A two-speed hydraulic motor changes speed when its swash plate is tipped. This part does the tipping. Datum: the floor of the motor's chamber, depth measured into the case.

- Bore in the case: 20 mm, 24 deep. Oil enters from the side through a 5 mm hole centred 15.5 deep.
- In slow speed the plate's back lies flat on the chamber floor. It must tip by 8.4 degrees about a pivot 59 mm to the side of the bore.
- The motor's own thrust resists at 220 bar with about 1.9 kN as the plate begins to tip, and with about 4.3 kN at the end, as its lever about the pivot grows. The oil behind this part has the same pressure.
- A spring, 9.8 mm outside and 18 long as fitted, stands on the bore's floor and keeps this part on the plate.
- It runs in hydraulic oil. A little leakage into the chamber does no harm.
- 240 a year.

On the full 20 mm bore, 220 bar pushes with 314 x 22 = 6.9 kN, against 4.3 needed at the end of the tip. That leaves so much in hand that no seal ring is required. The skirt is ground to 19.96 mm, and the 0.04 mm gap may leak.

As the plate tips, its face leans over on the piston. A flat nose would bear on its rim and jam in the bore. So the nose is a ball face of 25 mm radius: at 8.4 degrees the contact has moved only 3.7 mm off the axis and is still on the dome.

The piston is 16.5 mm long. At rest it leaves part of the oil hole open behind it; after its 8.4 mm stroke about 8 mm is still guided. A 10 mm recess, 10.5 deep, takes the spring.

It is turned from 42CrMo4 and hardened to 52 HRC, since nose and skirt both rub.

The part in CadQuery (millimetres):

```python
"""Shift piston, at rest in slow speed. The chamber's floor is at z = 10, and +z goes into the case."""

import math
import cadquery as cq


def sin(degrees):
    return math.sin(math.radians(degrees))


def cos(degrees):
    return math.cos(math.radians(degrees))


def tan(degrees):
    return math.tan(math.radians(degrees))


CHAMBER_END = 10
SHIFT_D = 20
SHIFT_DOME, SHIFT_CONE = 25, 20  # its nose is a ball face, on which the tipping plate rolls

SHIFT_CROWN, SHIFT_SKIRT, SHIFT_R, SHIFT_BROW = CHAMBER_END + 6, CHAMBER_END + 16.5, SHIFT_D / 2 - 0.02, SHIFT_DOME * tan(SHIFT_CONE / 2)
SHIFT_NOSE = CHAMBER_END + (SHIFT_R - SHIFT_BROW) * tan(SHIFT_CONE)


def on_dome(angle):
    """The point (x, z) of the ball face at an angle from the axis."""
    return SHIFT_DOME * sin(angle), CHAMBER_END + SHIFT_DOME * (1 - cos(angle))


result = (
    cq.Workplane("XZ")
    .moveTo(0, CHAMBER_END)
    .threePointArc(on_dome(SHIFT_CONE / 2), on_dome(SHIFT_CONE))
    .lineTo(SHIFT_R - 0.3 * cos(SHIFT_CONE), SHIFT_NOSE - 0.3 * sin(SHIFT_CONE))
    .lineTo(SHIFT_R, SHIFT_NOSE + 0.3)
    .lineTo(SHIFT_R, SHIFT_SKIRT - 0.6)
    .lineTo(SHIFT_R - 0.6, SHIFT_SKIRT)
    .lineTo(5, SHIFT_SKIRT)
    .lineTo(5, SHIFT_CROWN)
    .lineTo(0, SHIFT_CROWN)
    .close()
    .revolve(360, (0, 0), (0, 1))
)
```
